- Seal for the door of a machine's control cabinet, which stands in a dry workshop with dust and mill scale and is to reach IP54.
- All positions are from the middle of the door's inner face, which is flat.
- Cabinet side: a steel collar with an edge 1.5 mm wide presses on the seal. Its outside measures 366 x 416 mm, with corners of 3.5 mm radius. With the door latched, the edge stops 4 mm from the door's face.
- Door side: the door is a folded tray, 397 x 447 mm inside, with bends of 2 mm radius.
- Lock: its nut lies 160 mm to one side, at mid-height, and measures 31.2 mm across corners.
- Motion: the door swings on hinges at one side and is drawn shut by a single quarter-turn lock.
- Yearly need: 150.

One lock has to pull the whole door shut, so the seal must yield easily: foam rather than solid rubber. It is cut from sheet as a single closed frame and glued to the door. Strips would waste less foam, but leave a joint at each corner where dust could enter.

The foam is 6 mm thick. The collar stops 4 mm from the door and so presses it by 2 mm, a third. If the door stands 1 mm further out at one corner, the foam is still pressed by 1 mm there.

The frame is 12 mm wide, 377 x 427 mm outside and 353 x 403 mm inside. The collar's edge runs near its middle, with 5 mm of foam inside and 5.5 mm outside, which allows for play in the hinges and for gluing by hand. More width inward isn't possible beside the lock, whose nut passes 0.9 mm from the foam. Outward, 10 mm remain to the door's sides, so the foam lies clear of the bends.

The part in CadQuery (millimetres):

```python
"""Door gasket."""

import cadquery as cq

CABINET_W = 400
CABINET_H = 450
RIM_W, GASKET_T = 17, 6
OPENING_W, OPENING_H = CABINET_W - 2 * RIM_W, CABINET_H - 2 * RIM_W


def plate(w, h, z, corner):
    """A rectangle with round corners, from z[0] to z[1]."""
    return (
        cq.Workplane("XY", origin=(0, 0, z[0]))
        .rect(w, h)
        .extrude(z[1] - z[0])
        .edges("|Z")
        .fillet(corner)
    )


result = plate(OPENING_W + 11, OPENING_H + 11, (0, GASKET_T), 8).cut(
    plate(OPENING_W - 13, OPENING_H - 13, (0, GASKET_T), 3)
)
```
